The electronics housing on a wearer's back, under 2 kg with its battery, is a shell about 204 mm wide that is open toward the body, and this part closes it. From the shell's origin in its rim plane, with x sideways and y up the spine, the shell takes six 2.9 mm tapping screws at (±62, 100), (±77, -14) and (±38, -78); two M4 harness bolts pass at (±49, 103), and two cable sleeves hang from M4 screws in threaded inserts, 8 mm long and 5 mm across, at (±57, 50). Cables are tied at (±57, -30) and leave downward past the shell's lower flanks. A circuit board's face lies 6 mm inside the rim with its parts toward the body, and the plate may reach 8 mm behind the rim and, at the inserts, 2 mm inside it; 150 a year are needed, for use in sweat and dust.

Closing the shell with a flat sheet would leave the board's parts only 6 mm. I make a shallow tray, 7 mm deep with a 1.6 mm floor and 2 mm walls, which gives them 11.4 mm.

It is printed in ASA filament with the floor on the bed, so the tray and its bosses rise without supports. Only the six recesses for screw heads, which open on the bed, end in a flat ceiling 1.5 mm wide round the hole, and each needs a small support. The sides lean in toward the body by 4.5 mm and draw the edge back under the shell's rim; square to that slope their walls are 1.6 mm thick.

The harness bolts squeeze the plate, so they and the tapping screws pass through full-height bosses of 9.6 mm. The screw heads are sunk below the face that the harness lies on. The sleeves' bosses are 11 mm across and stand 1 mm into the shell, because the inserts need 8 mm. Holes as wide as the inserts, 5 mm, would leave them nothing to grip, so theirs are 4.6 mm wide and the inserts are melted in. Two slots, 13 mm wide at the cable ties, open out at the lower flanks and let the cables leave flat. Left empty, they would open the housing to sweat and dust, 13 mm wide and more on each side. So once the plate is screwed on, and before the sleeves are hung over the slots, I have soft closed-cell foam packed round the cables in both. Nothing stands behind the foam, so it is glued to the slots' edges and the shell's rim with neutral-cure silicone; it must be cut out and renewed whenever the plate comes off. Sweat may still creep in along the cables, so I ask the board's designer to have the board lacquered except for its connectors.

CAD program (CadQuery, mm):

```python
"""Back plate."""

from math import dist, sin, tan
import cadquery as cq


def both_sides(half):
    """A right half outline and its mirror image about the y axis."""
    return [*half, *((-x, y) for x, y in half[::-1])]


WALL = 2
TRAY_H = 7
TRAY_LEAN = 4.5
PAD_BOLTS = both_sides([(49, 103)])
TRAY_SCREWS = both_sides([(62, 100), (77, -14), (38, -78)])
TRAY_FLOOR, TRAY_LAND = 1.6, 0.8
CABLE_X, CABLE_TIE_Y = 57, -30
UPPER_EYES = both_sides([(57, 50)])
NECK_Y = 124
TRAY_RIM = both_sides([(37, NECK_Y), (40, 133), (56, 133), (72, 120), (87, 111), (94, 98), (78, 61), (101, 37), (101, 8), (71, -50), (58, -60), (35, -100)])


def drawn_in(points, by):
    """The clockwise polygon with each side moved inward by its own size."""
    lines, out = [], []
    for a, b, size in zip(points, [*points[1:], points[0]], by):
        length = dist(a, b)
        nx, ny = (b[1] - a[1]) / length, (a[0] - b[0]) / length
        lines.append((nx, ny, nx * a[0] + ny * a[1] + size))
    for k in range(len(points)):
        (a, b, c), (d, e, f) = lines[k - 1], lines[k]
        out.append(((c * e - b * f) / (a * e - b * d), (a * f - c * d) / (a * e - b * d)))
    return out


def outline(points, z):
    """A wire at height z through corners (x, y, corner radius)."""
    corners, edges = [], []
    for k, (x, y, r) in enumerate(points):
        here = cq.Vector(x, y, z)
        back, on = ((cq.Vector(q[0], q[1], z) - here).normalized() for q in (points[k - 1], points[(k + 1) % len(points)]))
        half = back.getAngle(on) / 2
        if r > 0:
            reach = r / tan(half)
            corners.append((here + back * reach, here + (back + on).normalized() * (r / sin(half) - r), here + on * reach))
        else:
            corners.append((here,))
    for corner, following in zip(corners, [*corners[1:], corners[0]]):
        if len(corner) > 1:
            edges.append(cq.Edge.makeThreePointArc(*corner))
        if (following[0] - corner[-1]).Length > 1e-6:
            edges.append(cq.Edge.makeLine(corner[-1], following[0]))
    return cq.Wire.assembleEdges(edges)


def ruled(sections):
    """A solid ruled edge by edge through wires that have the same corners."""
    rings = [section.Edges() for section in sections]
    walls = [cq.Face.makeRuledSurface(a, b) for low, high in zip(rings, rings[1:]) for a, b in zip(low, high)]
    ends = [cq.Face.makeFromWires(section) for section in (sections[0], sections[-1])]
    return cq.Solid.makeSolid(cq.Shell.makeShell([ends[0], *walls, ends[1]]))


def tray_body(inset):
    """The back plate's skin, which leans in under the shell's rim down to the cable slots, or the room inside it."""
    leans = [TRAY_LEAN * (min(a[1], b[1]) > -55 and max(a[1], b[1]) < NECK_Y - 1) for a, b in zip(TRAY_RIM, [*TRAY_RIM[1:], TRAY_RIM[0]])]
    levels = (TRAY_FLOOR - TRAY_H, -TRAY_LAND, 1) if inset else (-TRAY_H, -TRAY_LAND, 0)
    sections = []
    for z in levels:
        by = [inset - lean * min(0, z + TRAY_LAND) / (TRAY_H - TRAY_LAND) for lean in leans]
        sections.append(outline([(x, y, 3.5 - inset) for x, y in drawn_in(TRAY_RIM, by)], z))
    return ruled(sections)


def rounds(centres, d, start, end):
    """Round bosses or holes between two heights."""
    return cq.Workplane("XY", origin=(0, 0, start)).pushPoints(centres).circle(d / 2).extrude(end - start)


floor = TRAY_FLOOR - TRAY_H
plate = (
    cq.Workplane(obj=tray_body(0))
    .cut(cq.Workplane(obj=tray_body(WALL)))
    .union(rounds(TRAY_SCREWS + PAD_BOLTS, 9.6, floor, 0))
    .cut(rounds(TRAY_SCREWS, 3.3, -TRAY_H, 0))
    .cut(rounds(TRAY_SCREWS, 6.2, -TRAY_H, -2.5))
    .cut(rounds(PAD_BOLTS, 4.5, -TRAY_H, 0))
    .union(rounds(UPPER_EYES, 11, floor, 1))
    .cut(rounds(UPPER_EYES, 4.6, -TRAY_H, 1))  # inserts 5 across are melted in
)

# cable slots, shut with glued-in foam once the plate is on
notch = [(-6.5, 2, 4), (6.5, 2, 4), (6.5, -16, 3), (20, -19, 0), (5, -52, 0), (-12, -44, 1), (-6.5, -34, 4)]
slot_outline = outline([(CABLE_X + x, CABLE_TIE_Y + y, r) for x, y, r in notch], -TRAY_H)
slot = cq.Workplane("XY").newObject([slot_outline]).toPending().extrude(TRAY_H)
plate = plate.cut(slot).cut(slot.mirror("YZ"))

result = plate
```
